- Stands on a roof rail and carries one end bearing of a winch shaft that lifts a cow in a belly band.
- Datum: shaft axis, horizontal, 34.925 mm diameter.
- Rail: 76.2 mm wide, running square to the shaft, its flat top 98.8 mm below the datum.
- Bearing: bought self-aligning flange unit on the plate's outer face, two M12 screws 130 apart, level with the datum. Its load acts 19 mm out from that face.
- The shaft arrives with both rope drums already welded on, so it cannot be threaded endways through a closed hole.
- Load: 9.1 kN downward when the winch brake holds its utmost.
- Coated after welding. 40 a year.

Because the drums are welded to the shaft, the plate is open at the top. A slot 42 mm wide with a round floor lets the whole winch drop in from above, and the bearings slide on from the ends afterwards. The slot leaves 3.5 mm beside the shaft, so only the bearing carries it.

The plate is 170 mm wide, which leaves 14 mm of steel outside each screw hole and gives a long weld on the rail. The bearing's load is 25 mm from the plate's middle: 9,100 N x 25 = 230 N m. Across the screw holes 104 mm of 12.7 mm plate remains, or 2,800 mm³, and the stress is 82 MPa. S235 is enough.

The M12 threads are cut in the plate, just over one diameter deep, after welding. No nuts have to be held between plate and drum.

The part in build123d (millimetres):

```python
"""Winch plate, drawn lying flat: the shaft's axis is z, through the origin, and y is up."""

import math
from build123d import *

T13 = 12.7
BIG = 76.2
UNIT_BOLTS = 130
UNIT_SLOT = 21
HEAD_Z = 1885
ROOF_Z = HEAD_Z + BIG
WINCH_Z = 2060


def rounded_path(points, radii, closed=False):
    """Lines and arcs through corners, each rounded with its radius."""
    points, count, marks = [Vector(p) for p in points], len(points), []
    for k, (corner, r) in enumerate(zip(points, radii)):
        if not r or not closed and k in (0, count - 1):
            marks.append((corner, None, corner))
            continue
        back, on = (points[k - 1] - corner).normalized(), (points[(k + 1) % count] - corner).normalized()
        half = math.radians(back.get_angle(on)) / 2
        marks.append((corner + back * (r / math.tan(half)), corner + (back + on).normalized() * (r / math.sin(half) - r), corner + on * (r / math.tan(half))))
    edges = []
    for k, (start, middle, end) in enumerate(marks):
        if middle is not None:
            edges.append(Edge.make_three_point_arc(start, middle, end))
        following = marks[(k + 1) % count][0]
        if (closed or k < count - 1) and (following - end).length > 1e-4:
            edges.append(Edge.make_line(end, following))
    return Wire(edges)


def outline(corners, plane=Plane.XY, origin=(0, 0)):
    """A face from corners (x, y) or (x, y, radius), measured from origin."""
    face = Face(rounded_path([(c[0] - origin[0], c[1] - origin[1]) for c in corners], [c[2] if len(c) > 2 else 0 for c in corners], closed=True))
    return plane * (face if face.normal_at().Z > 0 else -face)


def mirrored(half):
    """The corners of a shape that is symmetric about the y axis, from its right half."""
    return half + [(-c[0], *c[1:]) for c in reversed(half) if c[0]]


def plate(corners, t, origin=(0, 0), mode=Mode.ADD):
    extrude(outline(corners, Plane.XY.offset(-t / 2), origin), amount=t, mode=mode)


def holes(d, points, origin=(0, 0)):
    with Locations(*[(x - origin[0], y - origin[1]) for x, y in points]):
        Cylinder(d / 2, 200, mode=Mode.SUBTRACT)


foot, slot, half = ROOF_Z - WINCH_Z, UNIT_SLOT, UNIT_BOLTS / 2 + 20
with BuildPart() as stand:
    plate(mirrored([(0, -slot), (slot, -slot, slot), (slot, 30, 5), (half, 30, 15), (half, foot)])[1:], T13)
    holes(12, [(s * UNIT_BOLTS / 2, 0) for s in (1, -1)])

result = stand.part
```
